A roller behind the flail of a mine clearer rides on the ground and sets the working depth. It turns on a fixed axle, which is the part wanted.

All positions are from the machine's centre plane. The roller has a 40 mm plain bush at each end, from 365 to 404 mm. Two hangers, 25 mm thick, stand from 405 to 430 mm on each side and have 40.3 mm holes. When the tracks push the roller against a rock, each bush passes 25 kN to the axle. The axle must neither turn nor slide. It is fitted from the right. An 8 mm thick locking plate will be attached to its right end, outside the hanger. Mud and grit are constant. Make 60 a year.

I run one plain bar right through. Two short stubs would save steel, but each would need its own fixing in a hanger, and they could sit out of line in the roller's bushes.

The load passes from the bush's pressed length, 365 to 400 mm, to the hanger over a lever of only 35 mm. That is 25,000 x 35 = 875 N m, and on a 40 mm bar about 140 MPa. The steel is 42CrMo4, whose surface also stands up better to grit under the bushes than a mild bar.

It is turned and ground to 39.92 mm over its whole length, so it slides through hangers and bushes alike. There are no shoulders or grooves to catch on the way in or to start a crack.

At 888 mm long, it stands 14 mm beyond each hanger. On the right that takes the 8 mm locking plate and leaves 6 mm for a weld round the end. 42CrMo4 can crack beside a cold weld, so plate and axle end are preheated to about 250 °C, welded with low-hydrogen wire and left to cool slowly, all before the axle goes into the roller. Both ends taper slightly to find the holes.

CAD program (CadQuery, mm):

```python
"""Depth axle."""

import cadquery as cq

LUG = 15
AXLE = 40
ARM_MIDDLE = 520
ARM_WIDTH = 140
WRIST_GAP = ARM_WIDTH + 10

RIB_FACE = ARM_MIDDLE - WRIST_GAP / 2 - LUG
DEPTH_END = RIB_FACE + 14
DEPTH_AXLE = [
    (AXLE / 2 - 0.5, -DEPTH_END),
    (AXLE / 2 - 0.04, 3 - DEPTH_END),
    (AXLE / 2 - 0.04, DEPTH_END - 3),
    (AXLE / 2 - 0.5, DEPTH_END),
]  # as ground

result = (
    cq.Workplane("XZ")
    .polyline([(0, -DEPTH_END), *DEPTH_AXLE, (0, DEPTH_END)])
    .close()
    .revolve(360, (0, 0, 0), (0, 1, 0))
)
```
